This is the fixed half of a hand-tightened coupling for a drone arm; 360 a year. Depths run inward from its mouth. It fits a tube of 48 mm outside and 44 mm bore that ends at 24 mm and has a 3 mm pin hole underneath at 78 mm. The arm's spigot has lands of 42.96 mm at 0 to 15 mm and 39.96 mm at 49 to 58 mm, with a 2 mm O-ring on a 36.8 mm groove at 54 mm. Its two 4 mm key pins, at 12 mm, reach 24 mm radius, 135° and 225° from underneath. An electrical insert, 39.9 mm across, fills 66 to 82 mm. An M58 x 1.5 collar pulls the arm in; a 55 x 2 mm O-ring must drag on its plain 58.6 mm mouth, 14.5 to 17 mm back. A rotor lifts 150 N, 564 mm outside. Spray must stay out.

Bores, thread and tail must share one axis, so the part is turned, in 6061-T6.

The mouth is bored 43 mm and the inner seat 40 mm, to fit the two lands. Between them the bore is relieved to 40.8 mm, so the spigot's O-ring travels free and is squeezed only at the end, by 0.4 mm of its 2 mm cord. A 36 mm lip at the bottom stops the insert.

Outside, a 62 mm head butts on the tube and the 43.8 mm tail goes inside it. The tail is thinnest beside the head, 1.5 mm; even with the full 88 N m it would see 88,000 / 2,040 = 43 MPa. The thread's 3 mm relief doubles as the drag ring's groove. Two 4.1 mm keyways run 14.5 mm in from the mouth, and a 3.05 mm hole takes the pin.

The model, in CadQuery:

```python
"""Socket. z = 0 is the tail's inner end and the mouth is at z = 86, so a depth in the brief is 86 - z; x points underneath.
Names in _S are distances along the arm from the drone's centre, with the mouth at 336."""

import math
import cadquery as cq


def sin(angle):
    return math.sin(math.radians(angle))


def cos(angle):
    return math.cos(math.radians(angle))


def polar(radius, angle):
    return radius * cos(angle), radius * sin(angle)


TUBE_D = 48
TUBE_WALL = 2
TUBE_BORE = TUBE_D - 2 * TUBE_WALL
SOCKET_S, HEAD_S, HEAD_END_S, MOUTH_S = 250, 312, 318.5, 336
PILOT_D = 40
HEAD_D = 62
LAND_D = 43
SOCKET_STEPS = [(LAND_D, 319), (40.8, 315), (40.8, 294), (PILOT_D, 291)]
THREAD_D = 58
RELIEF_D = 55.4
RELIEF_W = 3
SOCKET_TAIL_D, SOCKET_STOP_D, SOCKET_STOP = TUBE_BORE - 0.2, 36, 4
KEY_D = 4
KEYWAY_R = 24
KEYWAY_DEEP = 14.5
KEY_ANGLES = {1: (135, 225), -1: (120, 240)}
THREAD_S = HEAD_END_S + RELIEF_W
ARM_PIN_HOLE = 3.05
SOCKET_PIN_S = 258
SOCKET = [(d, s - SOCKET_S, *c) for d, s, *c in [
    (SOCKET_STOP_D, SOCKET_S), (SOCKET_TAIL_D, SOCKET_S, 0.8), (SOCKET_TAIL_D, HEAD_S), (HEAD_D, HEAD_S, 0.8), (HEAD_D, HEAD_END_S), (RELIEF_D, HEAD_END_S), (RELIEF_D, THREAD_S),
    (THREAD_D, THREAD_S), (THREAD_D, MOUTH_S, 1.2), (LAND_D, MOUTH_S, 1), *SOCKET_STEPS, (PILOT_D, SOCKET_S + SOCKET_STOP), (SOCKET_STOP_D, SOCKET_S + SOCKET_STOP)]]


def radial(angle, radius, z):
    """z points outward."""
    return cq.Plane(origin=(*polar(radius, angle), z), xDir=(0, 0, -1), normal=(cos(angle), sin(angle), 0))


def corners(profile):
    """A turned profile of (diameter, z) or (diameter, z, chamfer) as (radius, z) points."""
    points, out = [cq.Vector(p[0] / 2, p[1]) for p in profile], []
    for k, (p, at) in enumerate(zip(profile, points)):
        out += [at + (points[j % len(points)] - at).normalized() * p[2] for j in (k - 1, k + 1)] if len(p) > 2 else [at]
    return [(p.x, p.y) for p in out]


def turned(profile):
    return cq.Workplane("XZ").polyline(corners(profile)).close().revolve(360, (0, 0, 0), (0, 1, 0))


def pin_at(s, d, start):
    """Underneath, on a diameter d of a piece that starts at this distance along the arm."""
    return radial(0, d / 2, s - start)


def keyway(angle):
    return (
        cq.Workplane("XY", origin=(*polar(KEYWAY_R - 3, angle), MOUTH_S - SOCKET_S))
        .slot2D(6 + KEY_D + 0.1, KEY_D + 0.1, angle)
        .extrude(-KEYWAY_DEEP)
    )


SOCKET_PIN = pin_at(SOCKET_PIN_S, SOCKET_TAIL_D, SOCKET_S)
hand = 1

socket = turned(SOCKET)
for angle in KEY_ANGLES[hand]:
    socket = socket.cut(keyway(angle))
socket = socket.cut(cq.Workplane(SOCKET_PIN).circle(ARM_PIN_HOLE / 2).extrude(5, both=True))

result = socket
```
